A machine frame stands on three steel posts, and each needs a foot that ties it to the floor. The post's end is 150 x 200 mm (150 along the foot) or 200 mm square, centred on the foot, with a 15 mm rib running 220 mm out from two opposite faces along the foot's length. Underneath lies a floor plate of 820 x 360 x 25 mm with four M20 threads on a 510 x 180 mm rectangle and four M20 floor anchors coming up on 660 x 180 mm, both centred on the post. A post brings down about 6 kN, and a crash stop adds an estimated 11 kN·m in either direction. It is used indoors, and 120 are needed a year.

The foot has to join a post and its ribs to eight M20 fasteners whose places are given. Mild steel S235 welds readily to the post, and a laser cuts outline and holes in one go.

The plate is 740 x 280 x 20 mm, which leaves 40 mm from the anchors to the ends and 50 mm to the sides. It stays inside the floor plate all round. All eight holes are 22 mm, so a post can be shifted slightly before it is tightened.

The worst moment acts across the short side. The fasteners there are 90 + 140 = 230 mm from the opposite edge, so they pull 11,000 / 0.23 = 48 kN. Only the two anchors on that side take this into the floor, about 24 kN each; the other two fasteners merely hold the floor plate to the foot. On an M20's 245 mm² that is 98 N/mm², which is light for the steel, but the anchors must be chosen for a permissible pull of at least 24 kN each in the site's floor. How far the plate bends between post and anchors is to be checked on the first frame.

Corners have an 8 mm radius, and the upper rim is broken by 0.4 mm because hands meet it.

The part in CadQuery (millimetres):

```python
"""Base plate."""

import cadquery as cq

CLEAR = {4: 4.5, 5: 5.5, 6: 6.6, 8: 9, 10: 11, 12: 13.5, 16: 18, 20: 22}
EDGE_BREAK = 0.4  # on cut edges that a hand or a cable meets
PLATE_T = 20
PLATE_R = 8
BASE = (740, 280)
BASE_BOLTS, ANCHORS = (510, 180), (660, 180)

result = (
    cq.Workplane("XY")
    .box(*BASE, PLATE_T, centered=(True, True, False))
    .edges("|Z")
    .fillet(PLATE_R)
    .faces(">Z")
    .edges()
    .chamfer(EDGE_BREAK)
    .faces(">Z")
    .workplane(origin=(0, 0, PLATE_T))
    .rarray(*BASE_BOLTS, 2, 2)
    .hole(CLEAR[20])
    .faces(">Z")
    .workplane(origin=(0, 0, PLATE_T))
    .rarray(*ANCHORS, 2, 2)
    .hole(CLEAR[20])
)
```
